- Driven half of a roller clutch: it must pick up drive in either direction from any resting angle, and turn freely when released.
- Datum: clutch axis, with the rollers' lower ends at height 0; mm.
- Two opposite steel rollers, 5 across and 5 long, have their centres at radius 8.12 when released and 10.30 when driving.
- Their cage, 22.5 across, starts at height 0.4; its wider flange starts at 5.5.
- Shaft: 7.95 across with two flats 6.4 apart. A circlip's upper face at height -4.7 supports this part.
- A sensor magnet ring, bore 22, outside 28, edges chamfered 0.5, is glued on from below, its top at height -2.1.
- A magnet inside holds the released rollers inward; this part must carry its flux.
- Housing radius: 16.
- Peak torque 1.9 N m, about 150 N on each roller.
- 100,000 a year.

Pockets, flatted bore and spigot all lie along one axis, so the cup can be pressed to shape. Sintered steel carries the magnet's flux and is hardened against the 150 N roller loads.

The rollers are opposite, so the number of pockets must be even. Pockets of 2.6 mm radius sit on a 10.25 mm pitch radius. With 12 they would be 5.31 mm apart, wider than their 5.2 mm diameter, and would leave lands where a roller could stop. With 14 they are 4.56 mm apart and meet in tips.

The tips are rounded to 0.6 mm and end at radius 11.64 mm. Released rollers reach 10.62 mm, so they pass 1 mm clear. Outside the pockets, 1.55 mm of wall remains in the 28.8 mm diameter.

The bore's flats are 6.5 mm apart, which gives 0.1 mm of play on the shaft. A 21.85 mm spigot centres the magnet ring and leaves a gap for glue. A ring-shaped hollow underneath removes metal.

The part in CadQuery (millimetres):

```python
"""Clutch cup, drawn about the clutch axis; the brief's height 0 lies at z = 44.2."""

import math
import cadquery as cq

ROOT_R = 0.5
FLATS = 6.5
CUP_D, CUP_Z, CUP_FLOOR, CUP_SPIGOT_TOP = 28.8, (39.6, 49.5), 44.2, 42.1
CUP_SEAT, CUP_SPIGOT_D = 8.05, 21.85
POCKETS, POCKET_R, POCKET_PITCH_R, POCKET_TIP = 14, 2.6, 10.25, 0.6


def post(d, z0, z1):
    """A round post, d across, from z0 up to z1."""
    return cq.Workplane("XY", origin=(0, 0, z0)).circle(d / 2).extrude(z1 - z0)


def flatted(z, d, across, height):
    """A round bar with two flats that face along x."""
    flats = cq.Workplane("XY", origin=(0, 0, z)).rect(across, d + 1).extrude(height)
    return post(d, z, z + height).intersect(flats)


def dish(inner_d, outer_d, z, depth):
    """A ring-shaped hollow in a sintered piece, with 10 degrees of draft; a negative depth goes up into a lower face."""
    lean = abs(depth) * math.tan(math.radians(10))
    return (
        cq.Workplane("XZ")
        .polyline([(inner_d / 2, z), (inner_d / 2 + lean, z - depth), (outer_d / 2 - lean, z - depth), (outer_d / 2, z)])
        .close()
        .revolve(360, (0, 0), (0, 1))
    )


def cup_room(z, height):
    """Pockets that meet in rounded tips, with no land between them on which a roller could wedge."""
    half = math.pi / POCKETS
    # centre of the tip rounding, midway between two pockets
    tip_r = POCKET_PITCH_R * math.cos(half) + math.sqrt(
        (POCKET_R + POCKET_TIP) ** 2 - (POCKET_PITCH_R * math.sin(half)) ** 2
    )
    # point where a pocket runs into the tip rounding
    share = POCKET_R / (POCKET_R + POCKET_TIP)
    join_x = POCKET_PITCH_R + share * (tip_r * math.cos(half) - POCKET_PITCH_R)
    join_y = share * tip_r * math.sin(half)
    join_r, join_a = math.hypot(join_x, join_y), math.atan2(join_y, join_x)

    def polar(r, a):
        return (r * math.cos(a), r * math.sin(a))

    room = cq.Workplane("XY", origin=(0, 0, z)).moveTo(*polar(join_r, -join_a))
    for i in range(POCKETS):
        a = 2 * half * i
        room = room.threePointArc(polar(POCKET_PITCH_R + POCKET_R, a), polar(join_r, a + join_a))
        room = room.threePointArc(polar(tip_r - POCKET_TIP, a + half), polar(join_r, a + 2 * half - join_a))
    return room.close().extrude(height)


cup = post(CUP_D, CUP_SPIGOT_TOP, CUP_Z[1]).union(post(CUP_SPIGOT_D, CUP_Z[0], CUP_SPIGOT_TOP))
# inside corner between the spigot and the cup
cup = cup.faces("|Z").faces("<Z[1]").edges(cq.selectors.RadiusNthSelector(0)).fillet(ROOT_R)
cup = (
    cup.cut(dish(11.6, 18.6, CUP_Z[0], -2.4))
    .cut(cup_room(CUP_FLOOR, CUP_Z[1] - CUP_FLOOR))
    .cut(flatted(CUP_Z[0], CUP_SEAT, FLATS, CUP_FLOOR - CUP_Z[0]))
)

result = cup
```
